Four body covers of a waiter robot meet at its left waist, and none of them touches the steel frame. This piece ties them together there. Measure x from the middle, y back from the side seams' plane, heights from the floor.

- Frame: a steel plate, top at 590 mm, reaching out to x 122, with an M4 thread at x 112, y 4. The screw goes in from above.
- Front covers: belly below 620 mm, chest above. Both are bonded to the piece with a 0.1 mm glue line.
- Back covers: removable, each with one M4 screw square to its surface at y 14, at 606 and 634 mm high. The screws need 6 mm metal inserts.
- Covers are 3 mm thick and curved both ways; outside half widths are 158 mm at 570, 141 at 620 and 131 at 680.
- Load: a share of a 100 N hand push.
- 150 a year.

The outer face must follow a doubly curved shell, and only 150 are needed. Powder-printed PA12 gives that face without a tool, and it takes melted-in inserts.

The piece is an angle. A 5 mm foot lies on the frame plate, with a 4.5 mm hole for its screw. A wall rises from 590 to 646 mm, so it bridges the seam at 620 and holds belly and chest in line. The wall starts at x 123, 11 mm outboard of the screw, which leaves a straight way down for the key.

Two pads fill the space from that wall to the covers, 0.1 mm short of them. The front pad is the bonding face; the back covers rest on the other. Each pad reaches 24 mm from the seam. Two 5 mm holes, about 9 mm deep, take the inserts.

The part in CadQuery (millimetres):

```python
"""Left waist lug."""

from math import cos, hypot, pi, radians, sin, tan
import cadquery as cq

WALL = 3  # wall of every formed shell
BOND = 0.1  # bond line behind trims and lugs
BODY_ROWS = [
    (160, 163, 212, 138, 3.2, 2.4),  # run-out of the forming tool
    (200, 180, 230, 153, 3.2, 2.4),
    (240, 194, 241, 162, 3.3, 2.3),
    (300, 205, 248, 168, 3.3, 2.2),
    (370, 207, 245, 170, 3.1, 2.1),
    (440, 198, 231, 166, 2.7, 2.1),
    (510, 180, 205, 156, 2.4, 2.1),
    (570, 158, 173, 142, 2.2, 2.0),
    (620, 141, 149, 132, 2.1, 2.0),
    (680, 131, 133, 126, 2.0, 2.0),
    (740, 125, 125, 122, 2.0, 2.0),
    (790, 116, 116, 114, 2.0, 2.0),
    (840, 99, 99, 98, 2.0, 2.0),
    (888, 73, 73, 73, 2.0, 2.0),
    (920, 54, 54, 54, 2.0, 2.0),  # run-out of the forming tool
]
BODY_DRAFT = 1.5
CLEAR = {2.5: 2.9, 3: 3.4, 4: 4.5, 5: 5.5, 6: 6.6}  # clearance holes
INSERT_HOLE = 5
WAIST_TOP = 590
LUG_HALF, LUG_FOOT, LUG_INSERT_Y, LUG_SCREW_Y = 24, 5, 14, 4
LUGS = {  # foot's height, top, inner edge, upright's face, screw's x, heights of the back shells' screws
    "waist": (WAIST_TOP, 646, 102, 123, 112, (606, 634)),
}
FAR = 1500


def blend(rows, s):
    """The row at s, on smooth curves through all rows."""
    k = min(max(sum(r[0] <= s for r in rows) - 1, 0), len(rows) - 2)
    before, a, b, after = rows[max(k - 1, 0)], rows[k], rows[k + 1], rows[min(k + 2, len(rows) - 1)]
    h = b[0] - a[0]
    t = (s - a[0]) / h
    return [(1 + 2 * t) * (1 - t) ** 2 * p + t * t * (3 - 2 * t) * q
            + h * t * (1 - t) ** 2 * (q - o) / (b[0] - before[0]) + h * t * t * (t - 1) * (r - p) / (after[0] - a[0])
            for o, p, q, r in zip(before, a, b, after)][1:]


def arch(half, high, fullness, lean):
    """Points of an arch whose drafted legs run on a little below its foot."""
    points = []
    for k in range(-1, 26):
        c, s = cos(k * pi / 24), sin(k * pi / 24)
        size = (abs(c) ** fullness + max(s, 0) ** fullness) ** (-1 / fullness)
        points.append(cq.Vector(size * c * (half - size * s * high * tan(radians(lean))), size * s * high, 0))
    return points


def body_arch(z, way):
    half, front, back, front_fullness, back_fullness = blend(BODY_ROWS, z)
    return arch(half, front, front_fullness, BODY_DRAFT) if way < 0 else arch(half, back, back_fullness, BODY_DRAFT)


def body_form(way, inset):
    """The front (-1) or back (1) of belly and chest, about the spine."""
    sections = []
    for z in range(BODY_ROWS[0][0], BODY_ROWS[-1][0] + 1, 20):
        here, before, after, points = body_arch(z, way), body_arch(z - 1, way), body_arch(z + 1, way), []
        for k, p in enumerate(here):
            along = (here[min(k + 1, len(here) - 1)] - here[max(k - 1, 0)]).normalized()
            out = cq.Vector(along.y, -along.x, 0)
            q = p - out * (inset * hypot(1, (after[k] - before[k]).dot(out) / 2))
            points.append(cq.Vector(way * q.x, way * q.y, z))
        sections.append(cq.Wire.assembleEdges([
            cq.Edge.makeSpline(points, parameters=list(range(len(points)))),
            cq.Edge.makeLine(points[-1], points[0]),
        ]))
    return cq.Solid.makeLoft(sections)


def on_body(form, y, z):
    """A plane on the left outside of the form at y and z, with its normal out of the shell."""
    inside = cq.Edge.makeLine(cq.Vector(0, y, z), cq.Vector(FAR, y, z)).intersect(form)
    point = max((v.Center() for v in inside.Vertices()), key=lambda p: p.x)
    skin = max(form.Faces(), key=lambda f: f.Area())
    return cq.Plane(origin=point, normal=skin.normalAt(point))


def seam_lug(name):
    # Bonded into the front shell at the left seam and screwed to the frame; the back shell is screwed to it
    foot, top, inner, upright, screw_x, heights = LUGS[name]
    lug = (
        cq.Workplane("XZ")
        .polyline([(inner, foot), (upright + 4, foot), (upright + 4, top), (upright, top), (upright, foot + LUG_FOOT), (inner, foot + LUG_FOOT)])
        .close()
        .extrude(LUG_HALF, both=True)
    )
    for way in (-1, 1):
        pad = (
            cq.Workplane("XY")
            .box(FAR, LUG_HALF - 1, top - foot, centered=False)
            .translate((upright, min(way, way * LUG_HALF), foot))
            .intersect(cq.Workplane(obj=body_form(way, WALL + BOND)))
        )
        lug = lug.union(pad)

    lug = lug.cut(
        cq.Workplane("XY", origin=(screw_x, LUG_SCREW_Y, foot)).circle(CLEAR[4] / 2).extrude(LUG_FOOT)
    )
    back = body_form(1, 0)
    for z in heights:
        lug = lug.cut(
            cq.Workplane(on_body(back, LUG_INSERT_Y, z)).circle(INSERT_HOLE / 2).extrude(-(WALL + 9))
        )
    return lug


result = seam_lug("waist")
```
